Deck for the electronics of a 3 kV pulse generator, 1,000 a year. x runs from the middle, y from the case's front, z from the bench.

It rests at z 25 on base bosses for 4.2 screws: x −120, 0, 120 at y 31 and 306. The base's side walls stand at x ±180, with vent slots up to z 57. No probe or splash through them may reach live parts.

It carries:
- 14 pressed-in M4 standoffs, 7.1 across: x −75 and 161 at y 43 and 179; (68, 43); (−24, 156); x −161 and −93 at y 61 and 185; x −161 and −41 at y 202 and 284
- capacitors, 1.44 kg, 5 g knocks: M4 at x 15 and 161, y 232 and 250
- thyristor: M5 at x −13, y 205 and 285
- earth stud: (45, 305)

The rear plate's inner face is at y 325.5, leaning 0.6 degrees forward; M4 at x −100, 0, 100, z 37. Leads need tying at the sides.

One earthed sheet can be deck, shield and rear joint together. It is 1.5 mm galvanised steel, laser cut and bent three times at one 1.5 radius, which needs no press tool at 1,000 a year.

The deck is 344 wide. Its sides rise to z 90, 33 above the slots, and stand 8 mm inside the base's walls. A probe meets earthed steel, and water runs down outside the electronics. Their upper corners are rounded 3.

At the back a 290 wide lip rises to z 45 and leans 0.6 degrees, so that it lies flat on the rear plate.

Nuts and standoffs are pressed in, because nobody can hold a nut under the deck once it is on the base. That sets the holes: 7.1 for standoffs, 5.4 for M4 nuts and 6.4 for M5. The base screws pass through 4.8. Three 5 mm holes near the top of each side take cable ties.

The part in build123d (millimetres):

```python
"""Chassis."""

import math
from build123d import *

W = 375
D = 330
WALL = 3
DRAFT = 0.6  # of the upright walls
SKIRT_Z = 20
RIB_XS = (-120, 0, 120)
RIM_Z = 62
SHEET, BEND_R, STANDOFF_L = 1.5, 1.5, 12
CHASSIS_W, CHASSIS_Y0, CHASSIS_Y1, CHASSIS_Z, LIP_W, LIP_H = 344, 24, 316, 25, 290, 25
DECK_Z, BAFFLE_Z = CHASSIS_Z + SHEET, 90  # the chassis's earthed sides stand between the vents and all that is live
CHASSIS_SCREWS = [(x, y) for x in RIB_XS for y in (31, 306)]
CHASSIS_EARTH = (45, 305)
BAFFLE_TIES = [(y, BAFFLE_Z - 8) for y in (205, 245, 285)]
REAR_Y0 = CHASSIS_Z - SKIRT_Z
LIP_SCREWS = [(x, 17) for x in (-100, 0, 100)]
CAP_X = 28
CAP_Y = 241
CAP_WIDTHS = (20, 36, 64)
STACK_W = sum(CAP_WIDTHS)
STACK_X = CAP_X + sum(CAP_WIDTHS) / 2
STRAP_HOLES = [(x * (STACK_W / 2 + 13), y) for x in (-1, 1) for y in (-9, 9)]
THYRISTOR, THYRISTOR_HOLES = (-13, 245), [(0, -40), (0, 40)]
BOARD_T = 2
HOLE_INSET = 7
LONG_SPACER = 70
PULSE_SIZE, BANK_SIZE, CHARGER_SIZE, CONTROL_SIZE = (250, 150), (82, 156), (134, 96), (138, 82)
corners = lambda size: [(x, y) for x in (HOLE_INSET, size[0] - HOLE_INSET) for y in (HOLE_INSET, size[1] - HOLE_INSET)]
placed = lambda place, points: [tuple((place * Pos(p)).position)[:2] for p in points]
CONTROL_ON_BANK = Pos(*BANK_SIZE, BOARD_T + LONG_SPACER) * Rot(0, 0, 90) * Pos(-CONTROL_SIZE[0], 0)
PULSE_HOLES, CHARGER_HOLES, CONTROL_HOLES = corners(PULSE_SIZE) + [(150, HOLE_INSET), (58, 120)], corners(CHARGER_SIZE), corners(CONTROL_SIZE)
BANK_HOLES = placed(CONTROL_ON_BANK, CONTROL_HOLES)
TAPER = math.tan(math.radians(DRAFT))
REAR = Plane((0, D - WALL, SKIRT_Z), (-1, 0, 0), (0, 1, TAPER))
RESISTORS, BANK, CHARGER = (Pos(x, y, CHASSIS_Z + STANDOFF_L) for x, y in ((-82, 36), (-168, 36), (-168, 195)))
STANDOFFS = placed(RESISTORS, PULSE_HOLES) + placed(BANK, BANK_HOLES) + placed(CHARGER, CHARGER_HOLES)
STRAP_SCREWS, THYRISTOR_SCREWS = placed(Pos(STACK_X, CAP_Y), STRAP_HOLES), placed(Pos(THYRISTOR), THYRISTOR_HOLES)


def folded(line):
    with BuildSketch() as s:
        with BuildLine():
            FilletPolyline(*line, radius=BEND_R + SHEET / 2)
        trace(line_width=SHEET)
    return s.sketch


def channel(width, floor, rim):
    """A U by its outside width, the height of its floor's middle and that of its legs' ends."""
    x = (width - SHEET) / 2
    return [(-x, rim), (-x, floor), (x, floor), (x, rim)]


lip = lambda y: tuple(REAR.from_local_coords((0, y, -1.5 * SHEET)))[1:]
BAFFLE_LINE = channel(CHASSIS_W, DECK_Z - SHEET / 2, BAFFLE_Z)
CHASSIS_LINE = [(CHASSIS_Y0, DECK_Z - SHEET / 2), (lip(REAR_Y0 + SHEET / 2)[0], DECK_Z - SHEET / 2), lip(LIP_H)]


def holes(*groups):
    """Round holes, given as (diameter, places)."""
    with BuildSketch() as s:
        for d, places in groups:
            with Locations(*places):
                Circle(d / 2)
    return s.sketch


def chassis_holes():
    return holes((4.8, CHASSIS_SCREWS), (7.1, STANDOFFS), (5.4, STRAP_SCREWS), (6.4, THYRISTOR_SCREWS), (4, [CHASSIS_EARTH]))


with BuildPart() as p:
    extrude(Plane.XZ.offset(-CHASSIS_Y1) * folded(BAFFLE_LINE), CHASSIS_Y1 - CHASSIS_Y0, dir=(0, -1, 0))
    fillet(p.edges().filter_by(Axis.X).group_by(Axis.Z)[-1], 3)
    extrude(Plane.YZ * folded(CHASSIS_LINE), LIP_W / 2, both=True)
    extrude(chassis_holes(), RIM_Z, mode=Mode.SUBTRACT)
    extrude(REAR * holes((5.4, LIP_SCREWS)), -3 * SHEET, mode=Mode.SUBTRACT)
    extrude(Plane.YZ * holes((5, BAFFLE_TIES)), W, both=True, mode=Mode.SUBTRACT)

result = p.part
```
